A safety laser scanner hangs at the front of a low vehicle and looks out through a slot under the bodywork. It must be set level from side to side, by 2 degrees either way, with the bodywork on.

Datum: the front face of a frame wall (x = 0, forward positive) and the scanner's mounting face (z = 0).
- The wall has M5 threads at y = ±42, z = −62. It reaches up to z = −14.
- Scanner: 80 × 80, 50 deep, 0.63 kg, its axis at x = 47. Four M4 threads in its top at 60 × 60. Its round window, 66 across, hangs below the body.
- The slot is open from z = −90 to −52.
- A tray of push buttons starts at x = 89, and devices come down to z = 9.

Knocks reach 5 g. Make 200 a year.

The scanner is fixed by its top and the wall stands behind it, so a single bend joins the two. I cut the blank by laser from 3 mm S235, bend it and zinc plate it.

The top reaches 87 mm forward and covers the whole scanner, yet ends 2 short of the button tray. The back leg goes down 73 mm to the wall's threads. A 5 g knock gives 31 N × 47 mm = 1.5 N m at the bend; across 104 mm of width that is about 9 MPa. Stiffness matters more than strength, because the beam follows any sag.

The wall screws sit in upright slots, 10 × 5.5. Each side moves about 2 mm up or down, which tilts the scanner by up to 3 degrees. At y = ±42 they stand 9 mm outside the window, so a straight key reaches them through the front slot.

The model, in CadQuery:

```python
"""Scanner bracket. Its back lies on x = 0, and the scanner hangs under z = 0; the slots level the scanner, and a driver reaches them through the front slot."""

import cadquery as cq

FRONT_WALL_X = 302
SCANNER_X = 349
SCANNER = (80, 80, 50)
SCANNER_TOP = 152
SCANNER_SCREWS = 60
SCANNER_BRACKET_T, SCANNER_BRACKET_W, SCANNER_BRACKET_H, SCANNER_BOLTS, SCANNER_BOLT_Z = 3, 104, 76, 84, 90
SIDES = (-1, 1)  # right, left
CLEARANCE = {3: 3.4, 4: 4.5, 5: 5.5, 6: 6.6, 8: 9, 10: 11}


def grid(dx, dy, x=0, y=0):
    """The four corners of a rectangle of holes."""
    return [(x + i * dx / 2, y + j * dy / 2) for i in SIDES for j in SIDES]


t, reach = SCANNER_BRACKET_T, SCANNER_X - FRONT_WALL_X
length = reach + SCANNER[0] / 2

# the bent sheet, with an inner bend radius of t
bracket = (
    cq.Workplane("XZ")
    .moveTo(0, t - SCANNER_BRACKET_H)
    .lineTo(0, -t)
    .tangentArcPoint((2 * t, t), relative=False)
    .lineTo(length, t)
    .lineTo(length, 0)
    .lineTo(2 * t, 0)
    .tangentArcPoint((t, -t), relative=False)
    .lineTo(t, t - SCANNER_BRACKET_H)
    .close()
    .extrude(SCANNER_BRACKET_W / 2, both=True)
)

# scanner screws
screw_holes = (
    cq.Workplane("XY")
    .pushPoints(grid(SCANNER_SCREWS, SCANNER_SCREWS, reach))
    .circle(CLEARANCE[4] / 2)
    .extrude(t)
)

# levelling slots
slots = (
    cq.Workplane("YZ")
    .pushPoints([(side * SCANNER_BOLTS / 2, SCANNER_BOLT_Z - SCANNER_TOP) for side in SIDES])
    .slot2D(10, CLEARANCE[5], 90)
    .extrude(t)
)

result = bracket.cut(screw_holes).cut(slots)
```
